A fixed light above a window has three fields side by side: a thin wooden panel in the middle and an open vent at each end. Design the upright between panel and vent. There are two in each window, so 600 a year.

Zero is the panel-side edge, at mid-height, on the street face. Top and bottom rails, 40 thick, meet the upright at ±82.5 mm; their mortises are 12.2 wide at mid-thickness, 11.9 to 32.1 mm from the panel-side edge, and 38 deep. The panel is 10 thick, also at mid-thickness, and its grain runs level, from upright to upright. It reaches 11 mm past the edge and must stay free to move. The vent begins 44 mm from zero.

Wind brings about 43 N. The piece is painted and stands in the rain, and both fields should have shaped edges toward the street.

Forty-four millimetres has to hold a panel groove and a tenon without one cutting into the other. In mahogany 44 x 40 mm, the groove takes the first 12 mm from the panel edge and the tenon starts exactly where it ends. The tenon is 20 mm wide, 12 thick and 36 long, with a 12 mm shoulder left on the vent side.

The groove is 10.6 mm wide for the 10 mm panel and leaves 1 mm beyond its edge, so the panel floats and doesn't push the joints apart. It runs straight through between the shoulders, so the disc cutter that makes the tenons on the router can also cut the groove.

Both street edges get a scallop, a 45 degree chamfer 8 mm deep at mid-height with a 100 mm radius. It ends well in front of the groove, which begins 14.7 mm behind the street face.

CAD program (FreeCAD, mm):

```python
"""Transom divider."""

import FreeCAD as App
import Part
from FreeCAD import Vector

THICK = 40  # the same as the rails
EASE = 1.5  # radius on the edges of planed stock
TENON_T = 12
TENON_L = 36
SHOULDER = 12
GROOVE_W, GROOVE_D, GROOVE_PLAY = 10, 12, 0.6
MID = THICK / 2
DIVIDER = 44
VENT_H = 165
UPRIGHT_SCALLOP = (100, 8)


def scallop(r, depth):
    """Short chamfers in the middle of an edge, which run out in an arc at both ends."""
    x = depth - r
    return Part.makeCone(r, r - depth - 1, depth + 1, Vector(x, 0, 0), Vector(0, 1, 0))


def sash_upright(width):
    tenon = Part.makeBox(
        width - 2 * SHOULDER,
        TENON_T,
        VENT_H + 2 * TENON_L,
        Vector(SHOULDER, MID - TENON_T / 2, -VENT_H / 2 - TENON_L),
    )
    upright = Part.makeBox(width, THICK, VENT_H, Vector(0, 0, -VENT_H / 2))
    long_edges = [e for e in upright.Edges if abs(e.Curve.Direction.z) > 0.9]
    return upright.makeFillet(EASE, long_edges).fuse(tenon)


groove_w = GROOVE_W + GROOVE_PLAY
groove = Part.makeBox(
    GROOVE_D, groove_w, VENT_H, Vector(0, MID - groove_w / 2, -VENT_H / 2)
)
edge_scallop = scallop(*UPRIGHT_SCALLOP)

result = (
    sash_upright(DIVIDER)
    .cut(groove)
    .cut(edge_scallop)
    .cut(edge_scallop.mirror(Vector(DIVIDER / 2, 0, 0), Vector(1, 0, 0)))
    .removeSplitter()
)
Part.show(result)
```
